Each shoulder of a clockwork doll has one of these. It turns the downward pull of a rod into the lift of an arm, and sets where the arm rests. Sizes are from the shoulder's axis, with the arm at rest.

- It is fixed on a brass hub: seat 5.96 mm in diameter, with a flat 2.5 mm from the axis on the front.
- The rod ends in a 2 mm hook, kept by a 5 mm washer. It stands 10 mm from the axis, 20° above the line to the rear, and is pulled down by up to 6.8 mm along a nearly straight line.
- A visitor may lift the arm by 40° while the rod stands still.
- Behind lies a bracket's flat face, 13.5 mm from the axis and reaching 6 mm above and below it. The arm must come to rest against it.
- Rod pull: 2 N in work, 10 N at worst. At rest, a finger on the hand may add 170 N mm.
- 200 a year.

Lever, lost motion and stop all lie in one plane, so one laser-cut piece of 1.5 mm brass does all three, and solders well to the brass hub.

The hook pulls on the end of a closed, curved slot that runs on for 43°. When a hand lifts the arm, the slot slides along the hook and nothing is forced. The slot is 3.6 mm wide: the hook has room as the crank swings past its straight path, yet the 5 mm washer can't slip through. The rim outside it is 1.5 mm and reaches 13.1 mm from the axis, so it passes the bracket by 0.4 mm.

A toe with a 1.5 mm round end meets the bracket 5 mm below the axis. The finger's 170 N mm puts 34 N on it, which loads the toe mostly along its length. A flat in the bore fixes the angle to the hub before soldering.

CAD program (build123d, mm):

```python
"""Arm crank."""

import math
from build123d import *

NECK_X = 11
LEG_Y = 20
DOWEL_GRIP = 0.02
SHEET = 1.5
BRACKET_T = 2
LANES = {"right": LEG_Y + 5, "nod": LEG_Y - 5, "turn": 5 - LEG_Y, "left": -LEG_Y - 5}  # y of each cam and lever, from the figure's middle
ROD_D = 2
PLATE_X = 26.5
ARM_CRANK = 10
ARM_CRANK_UP = 20
ARM_SEAT, TOE_DROP, TOE_R = (6, 2.5), 5, 1.5  # the hub's seat for its crank: diameter, and its flat from the axis
ROCKER_AT = (20, 345)
CRANK_BORE = 5
CRANK_SLOT, CRANK_RIM = (1, 0.6), 1.5  # room for a rod's hook: toward the pivot, away from it
TURN_ARM, TURN_UP, FINGER_L = 11.5, 19, 29
NOD_ARM, NOD_DOWN, PIN_D = 15, 4, 2
HEAD_SWING = 28


def polar(r, degrees):
    return r * math.cos(math.radians(degrees)), r * math.sin(math.radians(degrees))


def flat(outline, t, holes=()):
    """A flat piece of that outline, with round holes (place, diameter)."""
    with BuildPart() as piece:
        with BuildSketch():
            add(outline)
            for at, d in holes:
                with Locations(at):
                    Circle(d / 2, mode=Mode.SUBTRACT)
        extrude(amount=t)
    return piece.part


def link(a, ra, b, rb):
    """Outline of an arm between two round ends."""
    a, b = Vector(a), Vector(b)
    way, lean = (b - a).normalized(), math.degrees(math.acos((ra - rb) / (b - a).length))
    left, right = way.rotate(Axis.Z, lean), way.rotate(Axis.Z, -lean)
    return Face(Wire([Edge.make_line(a + right * ra, b + right * rb), Edge.make_three_point_arc(b + right * rb, b + way * rb, b + left * rb),
                      Edge.make_line(b + left * rb, a + left * ra), Edge.make_three_point_arc(a + left * ra, a - way * ra, a + right * ra)]))


LIFT_PIN = polar(ROCKER_AT[0] - NECK_X, 180 + NOD_DOWN)
CRANKS = {"arm": (ARM_CRANK, ARM_CRANK_UP, 43), "turn": (TURN_ARM, 180 - TURN_UP, -42), "nod": (NOD_ARM, 180 + NOD_DOWN, -13)}
FINGER_EDGE = NECK_X - ROCKER_AT[0] + (LANES["nod"] + SHEET / 2) * math.tan(math.radians(HEAD_SWING)) + PIN_D / 2 / math.cos(math.radians(HEAD_SWING))
TOE = (PLATE_X - BRACKET_T - NECK_X - TOE_R, -TOE_DROP)  # it meets the back of the shoulder bracket when the arm is down


def crank_bores(name):
    return [((0, 0), CRANK_BORE), *[(LIFT_PIN, PIN_D - DOWEL_GRIP)] * (name == "nod")] * (name != "arm")


def sector(inner, outer, start, sweep, grow):
    """A piece of a ring, grown all round."""
    with BuildSketch() as outline:
        with BuildLine():
            CenterArc((0, 0), inner, start, sweep)
            CenterArc((0, 0), outer, start, sweep)
            for bearing in (start, start + sweep):
                Line(polar(inner, bearing), polar(outer, bearing))
        make_face()
        offset(amount=grow)
    return outline.sketch


name = "arm"

reach, bearing, sweep = CRANKS[name]
inner, outer = reach - CRANK_SLOT[0], reach + CRANK_SLOT[1]
with BuildSketch() as outline:
    add(sector(3, outer, bearing, sweep, ROD_D / 2 + CRANK_RIM))
    Circle(4.5 if name == "arm" else 4)
    add(sector(inner, outer, bearing, sweep, ROD_D / 2), mode=Mode.SUBTRACT)
    if name == "turn":
        with Locations((FINGER_EDGE + 1.5, FINGER_L / 2)):
            SlotOverall(FINGER_L + 1, 3, rotation=90)
    if name == "arm":
        add(link((0, -0.5), 3.5, TOE, TOE_R))
        Circle(ARM_SEAT[0] / 2 + 0.05, mode=Mode.SUBTRACT)
        with Locations((-ARM_SEAT[1] - 0.05, 0)):
            Rectangle(1, 4, align=(Align.MAX, Align.CENTER))

result = flat(outline.sketch, SHEET, crank_bores(name))
```
